In a battery tug the drive axle's housing hangs in two steel hangers that are open from below, and this part closes one of them. The housing has a square seat in a rubber sleeve, 79 mm across when free and 78 when closed in. The hanger is 25 mm thick; its two feet end level with the closed sleeve's underside, reach from 39 to 64 mm either side of the seat's centre, and have M8 threads at 52. At the motor's peak of 245 N m each seat passes half the torque through its four faces, so the sleeve presses on this part with about 1,310 N, 23 mm off centre. A shroud leaves 54 mm below the seat. Road spray reaches it. It must come off for service. 2,000 a year.

The load is a push between the ends of a short beam held at both, so a flat bar is enough. I cut it by laser from 12 mm S235, drill two 9 mm holes 104 mm apart, and powder-coat it against spray.

It matches the hanger's footprint, 25 x 128 mm, so that it bears fully on both feet. Drawn up to them, it squeezes the sleeve by the intended 1 mm and no further: the feet set the squeeze, not the fitter's torque.

The push acts 29 mm from the nearer bolt. Over the 104 mm span that gives 1,310 × 29 × 75 / 104 = 27,000 N mm. The section's 600 mm³ sees 46 MPa, well under the steel's yield of 235.

The part is symmetrical, so it fits either hanger and either way round.

The model, in OpenSCAD:

```openscad
// Axle clamp.

$fn = 96;

HEAVY = 12;
CLEAR_8 = 9;
HANGER_T = 25;
HANGER_HALF = 64;
CLAMP_BOLT_Y = 52;
CORNER_R = 4;
eps = 0.01;


module centred(width, height, radius) {
    offset(r = radius)
        square([width - 2 * radius, height - 2 * radius], center = true);
}


module holes(points, diameter, depth) {
    for (p = points)
        translate([p[0], p[1], -eps])
            cylinder(d = diameter, h = depth + 2 * eps);
}


difference() {
    linear_extrude(HEAVY)
        centred(HANGER_T, 2 * HANGER_HALF, CORNER_R);
    holes([for (y = [-CLAMP_BOLT_Y, CLAMP_BOLT_Y]) [0, y]], CLEAR_8, HEAVY);
}
```
